Each of a pump's two pressure settings is made with an M10 screw that stands 10.8 to 17.8 mm out of a lock nut, depending on the setting. A cover must protect the screw from being turned by accident and seal its thread, as oil at up to 315 bar and 80 °C can creep up one of the two. It closes on an O-ring in a 14 mm recess in the nut's top; the nut is 19 mm across flats, and a fitter should need no second size of spanner. At two per pump, 6,000 are needed a year.

A closed cover holds back oil that creeps up the screw's thread, so this is a blind cap nut. It screws onto the free end of the adjusting screw itself and needs no other fixing.

The M10 thread is 20.5 mm deep. It swallows the screw at its longest, 17.8 mm, and still grips more than 10 mm at its shortest. The lower face is flat to 18 mm across, which covers the 14 mm recess and leaves a 2 mm rim to bear on the nut.

If pressure reaches the whole recess, it lifts the cap with 154 mm² x 31.5 MPa = 4.9 kN. The hexagon round the thread has 234 mm², so it sees about 21 MPa, which free-cutting steel carries easily.

On the load-sensing setting, the cap must not be slackened under pressure: the O-ring lets go within a quarter turn, and hot oil jets out at the fitter's hands. Nothing on the cap prevents this, so the setting instructions must say that the pump's load-sensing signal port is vented before this cap is touched, and stays vented until cap and nut are tight again. The other setting, the pressure limit, drains to the pump's case and must be set with the signal port connected, as the pump stays at standby while the port is vented. The two caps are alike, so the instructions must also show which is which: the load-sensing one sits on the smaller hexagon, 21 mm across flats against 27 mm.

The cap is turned from 19 mm hexagon bar, so the nut's spanner fits it and the flats need no milling. It is 28 mm long, narrows at the top and is blackened.

CAD program (OpenSCAD, mm):

```openscad
// Cap.

$fn = 96;

ADJUSTER_M = 10;
PITCH = 1.5;
NUT_HEX = 19;
CAP_L = 28;
CAP_THREAD = 20.5;
CAP_DRILL = CAP_THREAD + 2.5;
eps = 0.01;

function across_corners(flats) = flats / cos(30);

// A blind hole with the drill's point, up from z = 0.
module drilled(d, depth) {
    rotate_extrude()
        polygon([[0, -eps], [d / 2, -eps], [d / 2, depth], [0, depth + 0.18 * d]]);
}

module tapped(m, pitch, thread, depth) {
    drilled(m - pitch, depth);
    translate([0, 0, -eps])
        cylinder(d = m, h = thread + eps);
}

// A piece turned from hexagon bar, with its corners broken at 30 degrees at the foot.
module blank(flats, length) {
    d = across_corners(flats) + 0.2;
    rise = (d - flats + 1) / 2 * tan(30);
    intersection() {
        rotate_extrude()
            polygon([
                [0, 0],
                [(flats - 1) / 2, 0],
                [d / 2, rise],
                [d / 2, length - 5],
                [(flats - 4) / 2, length - 0.5],
                [(flats - 7) / 2, length],
                [0, length]
            ]);
        translate([0, 0, -1])
            cylinder(d = across_corners(flats), h = length + 2, $fn = 6);
    }
}

difference() {
    blank(NUT_HEX, CAP_L);
    tapped(ADJUSTER_M, PITCH, CAP_THREAD, CAP_DRILL);
}
```
